A robot's battery box, 64 mm long, 70 mm wide and 105 g with its cells and a second pack on top, has to sit 32 mm above a shelf and off to one side, and this part carries it. From the middle of the box's underside (x along the robot, y across), M3 bolts go down into the shelf at (-12, 2) and (-12, 34), the first also clamping a switch bracket 14 mm wide and 1 mm thick that must not turn; two cable ties, 3.6 mm wide, pass round box and cradle at y = -31 and y = 9 and are pulled tight. A servo's back stands at x = 33, a hand may press 10 N on the box's edge at y = -35, and five are needed a year.

I make it a table on two legs over the two bolts, sintered in nylon, which allows 1 mm walls and closed shapes without supports.

The top is 63 mm long, just short of the servo, with skirts 13 mm deep for stiffness and two windows. The ties pull the skirts' lower edges inward, so a 1.2 mm gusset stands behind each of the four places. The ties hold the box down and lengthwise. Four lugs, 1.5 mm high and with 0.2 mm of play, stop it sliding sideways.

The legs are hollow ovals, 22 × 9 mm, with a floor 4 mm thick. The screws drop in from above and their heads rest on that floor, so they needn't be as long as the legs. A slot under the first leg, 14.4 mm wide and 1 mm deep, keys the switch bracket.

A hand on the overhanging edge pulls at the far leg with 10 × 37 / 32 = 12 N, which its bolt holds easily.

The model, in CadQuery:

```python
"""Cradle. A skirted table on two hollow piers; the origin is the middle of the box's underside, level with the table's top."""

import cadquery as cq

PLY = 4
SHEET = 1
M3_CLEAR = 3.4
PRINT_PLAY = 0.2
TUBE = 12
BEAM_Z = 21
BEAM_TOP = BEAM_Z + TUBE / 2
PACKER_T = 4
RAIL_Y = TUBE + PACKER_T
SHELF_X = 50
SHELF_TOP = BEAM_TOP + PLY
PACK_X, PACK_Y, PACK_Z = 62, -18, 63  # set off to the near side, so that the centre of mass lies over the tyres
BOX_W = 70
CRADLE_TOP, CRADLE_BOTTOM, CRADLE_H, CRADLE_WALL, PIER = 63, 55.4, 13, 1, (22, 9, 4)
CRADLE_WINDOW, CRADLE_WINDOW_YS = (52, 21), [-18, 21]
GUSSET_L, GUSSET_T = 16, 1.2  # behind the skirts, where the ties pull
BOX_LUG, BOX_LUG_PITCH = (6, 1.5), 44  # four lugs keep the box from moving sideways
NEAR_TIE_Y, FAR_TIE_Y = PACK_Y - 31, -9  # the far one passes beside the trim servo
SWITCH_PLATE_W = 14
ON_FLOOR = (True, True, False)


def across(y):
    """The workplane at y, seen from the near side; a negative extrusion goes to the far side."""
    return cq.Workplane("XZ", origin=(0, y, 0))


foot, w = SHELF_TOP - PACK_Z, CRADLE_WALL
lugs = BOX_W + 2 * PRINT_PLAY + w
piers = [(SHELF_X - PACK_X, side * RAIL_Y - PACK_Y) for side in (-1, 1)]

cradle = (
    across(-lugs / 2 - w / 2)
    .polyline([(-CRADLE_TOP / 2, 0), (-CRADLE_BOTTOM / 2, -CRADLE_H), (CRADLE_BOTTOM / 2, -CRADLE_H), (CRADLE_TOP / 2, 0)])
    .close()
    .extrude(-(lugs / 2 + piers[1][1] + PIER[1] / 2 + 2.5 * w))
    .faces("<Z")
    .shell(-w, kind="intersection")
)
for y in (NEAR_TIE_Y, FAR_TIE_Y):
    gusset = (
        across(y - PACK_Y)
        .polyline([(CRADLE_TOP / 2 - GUSSET_L, -w), (CRADLE_BOTTOM / 2 - w, -CRADLE_H), (CRADLE_BOTTOM / 2 - w / 2, -CRADLE_H), (CRADLE_TOP / 2 - w, -w)])
        .close()
        .extrude(GUSSET_T / 2, both=True)
    )
    cradle = cradle.union(gusset).union(gusset.mirror("YZ"))

box_lugs = cq.Workplane("XY").rarray(BOX_LUG_PITCH, lugs, 2, 2).box(BOX_LUG[0], w, BOX_LUG[1], centered=ON_FLOOR)
windows = (
    cq.Workplane("XY")
    .pushPoints([(0, y) for y in CRADLE_WINDOW_YS])
    .rect(*CRADLE_WINDOW)
    .extrude(-w)
    .edges("|Z")
    .fillet(3)
)
cradle = cradle.union(box_lugs).cut(windows)

cradle = (
    cradle
    .union(cq.Workplane("XY").pushPoints(piers).slot2D(*PIER[:2]).extrude(foot))
    .cut(cq.Workplane("XY").pushPoints(piers).slot2D(PIER[0] - 2 * w, PIER[1] - 2 * w).extrude(foot + PIER[2]))
    .cut(cq.Workplane("XY").pushPoints(piers).circle(M3_CLEAR / 2).extrude(foot))
)

# keys the switch bracket
key = cq.Workplane("XY", origin=(*piers[0], foot)).box(SWITCH_PLATE_W + 0.4, PIER[1], SHEET, centered=ON_FLOOR)
result = cradle.cut(key)
```
